- Holds the mains inlet and the heating bath's cable gland inside an evaporator's plastic console, and closes an opening in each of its side walls from behind. It must be earthed.
- Datum: left edge, at the foot, and top of a cast plinth; y runs back from the relay's rear edge.
- Plinth: 105 mm wide at its foot here, with M4 threads at (37, 50) and (88, 13), and for the earth at (58, 11).
- Inlet: snaps into a 47 × 28 mm cut-out in an upright face at x 0, centred at y 33, z 25. Its frame is 56 × 32 mm.
- Gland: M16, through an upright face at x 105, at y 43, z 17. Its inner nut is 22 mm across flats.
- Left opening: centred at y 33, up to 61.4 mm wide, top at z 44. Right opening: 11 mm wide at most, centred at y 43, top at z 21.5.
- Depth free: y 0 to 64.8.
- 230 V, 6.1 A; 2,000 a year.

Two mains fittings need firm upright faces, and the openings in front of them need an earthed barrier. A U of 1.5 mm galvanised sheet gives both in one conducting piece. Laser cutting and two bends need no press tool at 2,000 a year.

The U is 105 mm wide, which puts its flanges at the two fittings. It is 62 mm deep, just over the 61.4 mm of the left opening, and 46 mm high, 2 mm above that opening's top.

The inlet's cut-out leaves 7 mm of sheet above it and 7.5 mm at each end, so the frame has a flat seat all round. The gland's hole is 16.4 mm. Its nut reaches 12.7 mm from the centre, so its lowest corner is 4.3 mm up, and the inner bend ends at 3 mm: the nut lies flat.

Three 4.5 mm holes in the floor match the plinth's threads. The third takes the earth screw, which joins chassis and casting.

The part in build123d (millimetres):

```python
"""Chassis. The brief's datum lies at x -63, y 49, z 0 here; the axes point the same way."""

from math import radians, tan
from build123d import *

DECK = 28
BAY = DECK + 8
CHASSIS_X = (-63, 42)
CHASSIS_Y = 82
CHASSIS_W = 62
CHASSIS_H = 46
CHASSIS_T = 1.5
CHASSIS_SCREWS, EARTH, INLET_Z, INLET_CUT, GLAND_Y, GLAND_Z = [(-26, 99), (25, 62)], (-5, 60), BAY + 25, (47, 28), 92, BAY + 17
TO_X = Rot(Y=90)
FROM_Y = Rot(X=90)
HERE = Location()
CUT = Mode.SUBTRACT


def outline(points):
    """A face through points (x, y). Two more numbers: reached by an arc through them. One more: the corner's radius."""
    with BuildSketch() as sketch:
        with BuildLine():
            for a, b in zip(points[-1:] + points, points):
                if len(b) > 3:
                    ThreePointArc(a[:2], b[2:4], b[:2])
                else:
                    Line(a[:2], b[:2])
        make_face()
        for p in points:
            if len(p) % 2:
                fillet(sketch.vertices().sort_by_distance((*p[:2], 0))[0], p[-1])
    return sketch.face()


def turned(points, at=HERE, mode=Mode.ADD):
    """Revolves a section of (radius, height)."""
    add(at * Solid.revolve(Plane.XZ * outline(points), 360, Axis.Z), mode=mode)


def rod(d, start, end, at=HERE, mode=Mode.ADD, draft=0):
    """A round boss or hole, d across at its start and narrowing by the draft."""
    turned([(0, start), (d / 2, start), (d / 2 - abs(end - start) * tan(radians(draft)), end), (0, end)], at, mode)


def prism(face, start, end, at=HERE, mode=Mode.ADD, draft=0):
    """Extrudes a face from one height to another, narrowing by the draft."""
    way = (0, 0, abs(end - start))
    solid = Solid.extrude_taper(face, way, draft) if draft else Solid.extrude(face, way)
    add(at * Pos(Z=start) * (solid if end > start else solid.mirror(Plane.XY)), mode=mode)


def oblong(w, h, r=0, x=0, y=0):
    return outline([(x + i * w / 2, y + j * h / 2, r)[:3 if r else 2] for i, j in ((-1, -1), (1, -1), (1, 1), (-1, 1))])


(left, right), t = CHASSIS_X, CHASSIS_T
with BuildPart() as p:
    section = outline([(left, CHASSIS_H), (left, 0, 2 * t), (right, 0, 2 * t), (right, CHASSIS_H),
                       (right - t, CHASSIS_H), (right - t, t, t), (left + t, t, t), (left + t, CHASSIS_H)])
    prism(section, -CHASSIS_W / 2, CHASSIS_W / 2, Pos(0, CHASSIS_Y) * FROM_Y)
    prism(oblong(*INLET_CUT[::-1]), left, left + t, Pos(0, CHASSIS_Y, INLET_Z - BAY) * TO_X, CUT)
    rod(16.4, right - t, right, Pos(0, GLAND_Y, GLAND_Z - BAY) * TO_X, CUT)
    with Locations(*CHASSIS_SCREWS, EARTH):
        rod(4.5, 0, t, mode=CUT)

result = p.part
```
